Users of a table lamp tighten its tilt joint with their fingers, and this is what they turn. It is fixed for good on the end of an M3 screw, which reaches 6 mm into it, and it bears on a spring washer 7 mm across. To hold the shade it must produce about 440 N, which takes roughly 0.26 N m. It makes one full turn between tight and loose, close over the flat face of the joint, and is in plain view. The colour is aged brass, the room dry, and the number 20,000 a year.

Fingers give 0.26 N m most easily on two flat wings. I make them 18 mm across, so with the fingertips some 14 mm apart each pushes with about 19 N. The blade is 3.6 mm thick with its edges rounded by 0.8 mm, and reaches 13 mm up.

The hub is 8 mm across and covers the 7 mm spring washer. The blade starts 2.5 mm above the hub's foot, so the wings clear the joint's face all the way round.

Zinc die casting gives this shape in one shot, parted through the blade, with the screw hole on a slide. The thread is 7.5 mm deep for the screw's 6 mm, and the hole ends about 4 mm under the blade's top. A blind hole keeps the screw's end and the threadlocker out of sight. The key is then plated brass.

The part in CadQuery (millimetres):

```python
"""Wing key."""

import cadquery as cq

DRILL_POINT = 0.6  # height of a 118 degree point over its radius
PIVOT_D = 3
PIVOT_P = 0.5
WING_L = 18
WING_T = 3.6
WING_H = 13
WING_FOOT = 2.5
WING_HUB_D = 8
WING_HUB_H = 11.5
WING_TAP = 7.5


def tapped(d, pitch, depth):
    """A blind tapped hole along +Z: the thread, 1.5 pitches of core hole and the drill's point."""
    core, bottom = (d - pitch) / 2, depth + 1.5 * pitch
    return (
        cq.Workplane("XZ")
        .polyline([(0, 0), (d / 2, 0), (d / 2, depth), (core, depth), (core, bottom), (0, bottom + DRILL_POINT * core)])
        .close()
        .revolve(360, (0, 0, 0), (0, 1, 0))
    )


machined = True

key = (
    cq.Workplane("XZ")
    .center(0, (WING_FOOT + WING_H) / 2)
    .rect(WING_L, WING_H - WING_FOOT)
    .extrude(WING_T / 2, both=True)
    .edges("|Y")
    .fillet(4.5)
    .faces("|Y")
    .edges()
    .fillet(0.8)
)
hub = cq.Workplane("XY").circle(WING_HUB_D / 2).extrude(WING_HUB_H).faces(">Z").edges().fillet(3.5)
key = key.union(hub)
if machined:
    key = key.cut(tapped(PIVOT_D, PIVOT_P, WING_TAP))

result = key
```
